The cap closes the gear room at the end of a robot's wrist and holds two bearings. The datum is the tool axis and the wrist body's end face.

- The body's face is 92 across, with a lobe of radius 16 about (−31.5, −30), where the pinion's shaft lies.
- Crossed roller bearing 50 × 66 × 8 for the tool flange, its rear face 6 mm from the datum face. A retainer, 92 across and with a 2 mm spigot, clamps the outer ring.
- The pinion's outer bearing sits in an eccentric bush: head 19 across and 8 deep, stem 8 across. The bush is turned from the front to set backlash, then locked, before the retainer goes on and covers its stem.
- Six M3 screws go through from the retainer into the body, on an 83 circle from 14°.
- Two 4 mm pins in the body locate the cap, on an 84 circle: a round one at 104° and a diamond pin at 284°.
- The gear teeth push on their shafts with up to 365 N.
- Grease inside, spatter outside. 1,000 a year.

The cap fixes the distance between the two gear axes, so both bearing seats are bored in one piece. It is milled from 6061 plate, 15.8 thick, with an outline that follows barrel and lobe, and painted. Its own lobe has a radius of 15.5, so it stays 0.5 inside the body's.

From the front a 66 bore goes down to 6 mm above the rear face, and a 61 bore runs on through. The seat is 9.8 deep. Bearing and spigot together measure 10, so the retainer clamps the ring while it is still 0.2 off the cap.

From the rear, a 19 bore 8 deep takes the bush's head, and an 8 bore lets its stem through to the front for a screwdriver. This seat is 0.15 off the shaft's nominal place, square to the line of centres, so that turning the bush moves the pinion in or out. A cross hole in the lobe takes an M3 set screw that locks the stem. The two pin holes bring the cap back to the same place on the body when it is refitted.

The model, in OpenSCAD:

```openscad
// Wrist cap.

$fn = 192;

WRIST_OFFSET = 30;
LEAD_IN = 0.5;
FLANGE_BEARING = [50, 66, 8];  // bore, outside, thickness
TWIST_GEARS = [1, 17, 70];  // module, teeth, teeth

function gear_span(gears) = gears[0] * (gears[1] + gears[2]) / 2;

WRIST_BARREL = 92;
BARREL_FACE = 168;
WRIST_SHAFT_Y = -sqrt(pow(gear_span(TWIST_GEARS), 2) - pow(WRIST_OFFSET, 2));
SHAFT_LOBE = 31;
CAP_THICK = 15.8;
RETAINER_SPIGOT = 2;  // the spigot bears on the outer ring while the retainer is still NIP off the cap
NIP = 0.2;
ECCENTRIC = [19, 8];  // diameter, depth
ECCENTRIC_STEM = 8;
ECCENTRIC_THROW = 0.15;
ECCENTRIC_SCREW = 12;

function polar(radius, angle, centre = [0, 0]) = centre + radius * [cos(angle), sin(angle)];
function ring(count, circle, start = 0) = [for (k = [0 : count - 1]) polar(circle / 2, start + 360 * k / count)];

MESH_ANGLE = atan2(WRIST_OFFSET, -WRIST_SHAFT_Y);
// the axis of the bush's seat; in the middle of the bush's setting the shaft is at its nominal place
ECCENTRIC_AT = polar(ECCENTRIC_THROW, MESH_ANGLE - 90, [WRIST_SHAFT_Y, -WRIST_OFFSET]);
RETAINER_X = BARREL_FACE + CAP_THICK + NIP;
RETAINER_SPOTS = ring(6, 83, 14);
RETAINER_CLEARANCE = 3.4;  // M3
CAP_DOWEL_ANGLE = 104;
CAP_DOWEL_SPOTS = ring(2, 84, CAP_DOWEL_ANGLE);
CAP_DOWEL = 4;
FLANGE_SHOULDER = RETAINER_X - RETAINER_SPIGOT;
FLANGE_BEARING_X = FLANGE_SHOULDER - FLANGE_BEARING[2];
CAP_BORES = [[FLANGE_BEARING[1], FLANGE_BEARING_X - BARREL_FACE], [61, 0]];
CAP_BUSH_BORES = [ECCENTRIC, [ECCENTRIC_STEM, CAP_THICK]];

eps = 0.01;

// A stepped bore from the face at mouth, through two steps [diameter, floor], with a lead-in.
// The last step runs out through the far face.
module bore(mouth, steps) {
    inward = sign(steps[0][1] - mouth);
    r1 = steps[0][0] / 2;
    r2 = steps[1][0] / 2;
    rotate_extrude()
        polygon([
            [0, mouth - inward * eps],
            [r1 + LEAD_IN, mouth - inward * eps],
            [r1 + LEAD_IN, mouth],
            [r1, mouth + inward * LEAD_IN],
            [r1, steps[0][1]],
            [r2, steps[0][1]],
            [r2, steps[1][1] + inward * eps],
            [0, steps[1][1] + inward * eps]
        ]);
}

// Holes along z, right through.
module pierce(spots, diameter) {
    for (spot = spots)
        translate([spot[0], spot[1], -eps])
            cylinder(d = diameter, h = CAP_THICK + 2 * eps);
}

module cap_outline() {
    hull() {
        circle(d = WRIST_BARREL);
        translate([WRIST_SHAFT_Y, -WRIST_OFFSET])
            circle(d = SHAFT_LOBE);
    }
}

difference() {
    linear_extrude(height = CAP_THICK)
        cap_outline();

    bore(CAP_THICK, CAP_BORES);

    translate(ECCENTRIC_AT) {
        bore(0, CAP_BUSH_BORES);

        // the bush's set screw
        translate([0, 0, ECCENTRIC_SCREW])
            rotate([0, 0, MESH_ANGLE + 180])
                rotate([0, 90, 0])
                    cylinder(d = 3, h = SHAFT_LOBE);
    }

    pierce(CAP_DOWEL_SPOTS, CAP_DOWEL);
    pierce(RETAINER_SPOTS, RETAINER_CLEARANCE);
}
```
